This level plate joins a palletizing arm's turret to its turning spigot, which has a 90 mm pilot, six M5 threads on a 112 mm circle from 30° and a 4 mm dowel at x -56 (millimetres from the turning axis, x forward, y left). On top stand 10 mm side frames at y ±45 (M5 at x -85, -45, 50, 115; left dowels 4 mm at x -65, 85; right guide pin 6 mm at x 100), a bracket at y 16 (M4 at x 58, 106; 4 mm dowel at 82), a post at y -24 (M5 at x 77, 116), a circuit board (M3 at x -86, -36, y ±33) and two trays (M4 at x -10, 34, y ±81). A fixed ring passes 2 mm below, a 32 mm stop foot at x -78 (four M5 on 22 mm, from 45°) brings 4.3 kN sideways, an M8x1 sensor with one lock nut on top is screwed in at x 94.5, and 200 are needed yearly.

Everything on the turret takes its place from this plate, so the bore and all holes should share one zero. I mill it from 6061, with the underside, outline and holes in one set-up.

The outline is a 196 mm disc, which reaches under the tray screws, joined to a strip 230 x 106 mm under the side frames.

The ring passes only 2 mm below, so the screws from underneath must be sunk. At 10 mm thick, a 5.5 mm counterbore leaves 4.5 mm under an M5 head. The spigot's screws are sunk from above.

The left frame's dowels enter a reamed hole and a slot of 5 x 4.02 mm, so their spacing need not be exact. The right frame has only its guide pin and can slide sideways to fit.

The stop foot sits in a 5.2 mm deep recess. Between the chamfers, 4.4 mm of its wall takes the side load at 4,300 / (32 x 4.4) = 31 MPa; the four screws keep the foot from tilting.

The part in CadQuery (millimetres):

```python
"""Turret floor. z = 0 is the bench top, 74 mm below the plate's underside."""

import math
import cadquery as cq


def polar(radius, angle, centre=(0, 0)):
    return (centre[0] + radius * math.cos(math.radians(angle)), centre[1] + radius * math.sin(math.radians(angle)))


def circle_of(diameter, count, first=0):
    return [polar(diameter / 2, first + 360 * k / count) for k in range(count)]


def both_sides(points):
    return [(x, side * y) for side in (1, -1) for x, y in points]


CLEARANCE = {3: 3.4, 4: 4.5, 5: 5.5, 6: 6.6}
COUNTERBORE = {4: (8, 4.5), 5: (9.5, 5.5)}  # across, deep
COUNTERSINK = {4: 9.0, 5: 11.2}  # ISO 10642
DOWEL_D = 4
DOWEL_TIGHT = 0.02  # the hole that keeps a dowel or the guide pin is reamed so much under it
DOWEL_SEAT = DOWEL_D - DOWEL_TIGHT
DOWEL_SLOT = (5, DOWEL_D + 0.02)  # length and width of a dowel's milled slot
LEAD_IN = 0.4
STRIKER_AT = 78
STRIKER_FOOT = 32
STRIKER_SUNK = 5.2
STRIKER_CIRCLE = circle_of(22, 4, 45)
STRIKER_HOLES = [(x - STRIKER_AT, y) for x, y in STRIKER_CIRCLE]
HOME_RADIUS = 94.5
HOME_ANGLE = 0
HOME_AT = polar(HOME_RADIUS, HOME_ANGLE)
FLOOR_BOTTOM, FLOOR_TOP, FLOOR_BORE, FLOOR_D, FLOOR_W = 74, 84, 90, 196, 106
SPIGOT_HOLES, SPIGOT_DOWEL = circle_of(112, 6, 30), (-56, 0)
TURRET_FRONT = 130
TURRET_REAR = -100
CHEEK_IN = 40
CHEEK_T = 10
CHEEK_MID = CHEEK_IN + CHEEK_T / 2
CHEEK_SCREWS = (-85, -45, 50, 115)
CHEEK_DOWELS = (-65, 85)
GUIDE_D = 6
GUIDE_AT = 100
GUIDE_SEAT, FLOOR_GUIDE = GUIDE_D - DOWEL_TIGHT, (GUIDE_AT, -CHEEK_MID)
CORNER_R = 5
TRAY_SCREWS = [(-10, 81), (34, 81)]
LEVER_T, LEVER_IN = 8, 12  # the bracket: thickness, inner face from the middle
LEVER_MID = LEVER_IN + LEVER_T / 2
ANCHOR_SCREWS = (58, 106)
ANCHOR_DOWEL = 82
BARREL_D = 8
POST_IN = 18
POST_T = 12
POST_FEET = (77, 116)
BOARD_AT = (-61, 0)
BOARD_HOLES = both_sides([(-25, 33), (25, 33)])
FLOOR_BOARD_HOLES = [(BOARD_AT[0] + x, y) for x, y in BOARD_HOLES]
FLOOR_SCREW_HOLES = both_sides([(x, CHEEK_MID) for x in CHEEK_SCREWS])
FLOOR_ANCHOR_HOLES = [(x, LEVER_MID) for x in ANCHOR_SCREWS]
FLOOR_POST_HOLES = [(x, -POST_IN - POST_T / 2) for x in POST_FEET]
FLOOR_CHEEK_SLOT, FLOOR_CHEEK_HOLE = [(x, CHEEK_MID) for x in CHEEK_DOWELS]
FLOOR_ANCHOR_DOWEL = (ANCHOR_DOWEL, LEVER_MID)

TOP = cq.Workplane("XY", origin=(0, 0, FLOOR_TOP))
UNDERSIDE = cq.Workplane(cq.Plane(origin=(0, 0, FLOOR_BOTTOM), xDir=(1, 0, 0), normal=(0, 0, -1)))


def under(points):
    """Points of the plan as the underside's workplane sees them, with y reversed."""
    return [(x, -y) for x, y in points]


floor = (
    cq.Workplane("XY", origin=(0, 0, FLOOR_BOTTOM))
    .circle(FLOOR_D / 2)
    .extrude(FLOOR_TOP - FLOOR_BOTTOM)
    .center((TURRET_FRONT + TURRET_REAR) / 2, 0)
    .rect(TURRET_FRONT - TURRET_REAR, FLOOR_W)
    .extrude(FLOOR_TOP - FLOOR_BOTTOM)
    .edges("|Z")
    .filter(lambda e: TURRET_REAR + 1 < e.Center().x < TURRET_FRONT - 1)
    .fillet(CORNER_R + 1)
)

# A fitting bore with its lead-in, and the screws from below.
floor = (
    floor.copyWorkplane(UNDERSIDE)
    .pushPoints([(0, 0)])
    .cskHole(FLOOR_BORE, FLOOR_BORE + 2 * LEAD_IN, 90)
    .pushPoints(under(FLOOR_SCREW_HOLES + FLOOR_POST_HOLES))
    .cboreHole(CLEARANCE[5], *COUNTERBORE[5])
    .pushPoints(under(FLOOR_ANCHOR_HOLES))
    .cboreHole(CLEARANCE[4], *COUNTERBORE[4])
)

floor = (
    floor.copyWorkplane(TOP)
    .pushPoints(SPIGOT_HOLES)
    .cboreHole(CLEARANCE[5], *COUNTERBORE[5])
    .pushPoints([FLOOR_ANCHOR_DOWEL, SPIGOT_DOWEL])
    .hole(DOWEL_SEAT)
    .pushPoints([FLOOR_CHEEK_HOLE])
    .hole(DOWEL_D)
    # Slot along the line of two dowels: its flanks locate and carry, and the dowels' distance is left free.
    .pushPoints([FLOOR_CHEEK_SLOT])
    .slot2D(*DOWEL_SLOT)
    .cutThruAll()
    .pushPoints(FLOOR_BOARD_HOLES)
    .hole(3)
    .pushPoints(both_sides(TRAY_SCREWS))
    .hole(4)
    .pushPoints([FLOOR_GUIDE])
    .hole(GUIDE_SEAT)
)

# The striker's seat
floor = (
    floor.copyWorkplane(UNDERSIDE)
    .pushPoints([(-STRIKER_AT, 0)])
    .hole(STRIKER_FOOT, STRIKER_SUNK)
    .edges(cq.selectors.NearestToPointSelector((-STRIKER_AT, 0, FLOOR_BOTTOM)))
    .chamfer(LEAD_IN)
)

floor = (
    floor.copyWorkplane(TOP)
    .pushPoints(STRIKER_HOLES)
    .cskHole(CLEARANCE[5], COUNTERSINK[5], 90)
    .pushPoints([HOME_AT])
    .hole(BARREL_D)
)

result = floor
```
